Behind the front bumper of a robot vacuum, infrared emitters and receivers look out through openings in the bumper's wall. Cover them with one dark strip that lets infrared through.

From the floor under the robot's centre, with X forward: the wall's outer radius is 167.1 at z 45 and 166.8 at z 60. It has a recess 0.9 deep that runs round the front from x 26 on one side to x 26 on the other. The recess's upper edge is at z 60.2 at the wall's face and slopes down to 60.05 at the recess's floor, and its two upper corners have a 4.2 mm radius. The openings lie between z 45.3 and 59.7.

Just below, up to z 44.9, a rubber strip stands up to 2.6 mm out from the wall and meets furniture first. The bumper is hit many times a day. Yearly need: 50,000.

I choose infrared-clear polycarbonate: it looks dark, passes the sensors' light and doesn't shatter when a chair leg misses the rubber. It is moulded to its curve, about 162° of arc, since a flat strip would pull at its glue for life.

The strip is about 2 mm thick. Of that, 0.87 sits in the recess, and 1.1 stands proud of the wall, which leaves the rubber 1.5 farther out to take the knocks. It covers z 45 to 60, so every opening is behind one unbroken pane, with 0.1 mm free below and, above, 0.2 at the wall's face, narrowing to 0.05 at the recess's floor.

The upper corners follow the recess. The ends start 0.2 inside it and lean 3°, because steel shuts on steel there in the mould. The gate is on the lower edge at the front, next to the rubber, where its mark shows least.

The part in build123d (millimetres):

```python
"""Window."""

from build123d import *

DRAFT = 1.0
SHUT_OFF = 3
RADIUS = 167.5
SKIRT_Z = 20
BEVEL_Z = 66
BEVEL_R = 166.7
WINDOW_X = 26
WINDOW_Z = (45, 60)
WINDOW_CORNER = 4
REBATE = 0.9


def polygon(points, inset=0, r=0):
    area = sum(a[0] * b[1] - a[1] * b[0] for a, b in zip(points, [*points[1:], points[0]]))
    with BuildSketch() as sketch:
        Polygon(*(points if area > 0 else points[::-1]), align=None)
        if inset:
            offset(amount=-inset, kind=Kind.INTERSECTION)
        if r:
            fillet(sketch.vertices(), r)
    return sketch.sketch


def rect(x0, x1, y0, y1, inset=0, r=0):
    x0, x1, y0, y1 = min(x0, x1) + inset, max(x0, x1) - inset, min(y0, y1) + inset, max(y0, y1) - inset
    return polygon([(x0, y0), (x1, y0), (x1, y1), (x0, y1)], r=r)


def prisms(sketch, z0, z1, draft=DRAFT, on=Plane.XY):
    """Extrudes a sketch from z0, where it has its size, to z1; a positive draft narrows it on the way."""
    start, solids = on.offset(z0), []
    way = start.z_dir * (1 if z1 > z0 else -1)
    for face in sketch.faces():
        solid = Solid.extrude(start * face, way * abs(z1 - z0))
        walls = [f for f in solid.faces() if abs(f.normal_at().dot(way)) < 0.5]
        solids.append(solid.draft(walls, Plane(start.origin, z_dir=way), draft) if draft else solid)
    return solids


def pull(sketch, z0, z1, draft=DRAFT, mode=Mode.ADD, on=Plane.XY):
    add(prisms(sketch, z0, z1, draft, on), mode=mode)


def across(sketch, y0, y1, mode=Mode.ADD):
    """Extrudes a side view (x, z) from y0 to y1."""
    pull(sketch, -y0, -y1, 0, mode, Plane.XZ)


def spin(profile, start=0, end=360, mode=Mode.ADD):
    """Revolves a profile (r, z) about Z."""
    sketch = polygon(profile) if isinstance(profile, list) else profile
    revolve(Rot(0, 0, start) * (Plane.XZ * sketch), Axis.Z, end - start, mode=mode)


def skin_r(z):
    return RADIUS - (RADIUS - BEVEL_R) * (z - SKIRT_Z) / (BEVEL_Z - SKIRT_Z)


def skin_band(z0, z1, inner, outer, flare=0):
    """A profile that lies between two offsets of the side wall."""
    return [(skin_r(z0) + inner, z0 + flare), (skin_r(z0) + outer, z0 - flare), (skin_r(z1) + outer, z1 + flare), (skin_r(z1) + inner, z1 - flare)]


def band_room(z0, z1, draft):
    with BuildPart() as room:
        pull(rect(WINDOW_X + 0.2, 200, -200, 200), z0, z1, draft)
        across(rect(WINDOW_X + 0.1, 210, 0, WINDOW_Z[1] + 0.1, r=WINDOW_CORNER + 0.2), -210, 210, Mode.INTERSECT)
    return room.solids()


def front_band(z0, z1, profile, draft=DRAFT):
    with BuildPart() as band:
        spin(profile, -90, 90)
        add(band_room(z0, z1, draft), mode=Mode.INTERSECT)
    return band.part


result = front_band(*WINDOW_Z, skin_band(*WINDOW_Z, -REBATE + 0.03, 1.1), SHUT_OFF)
```
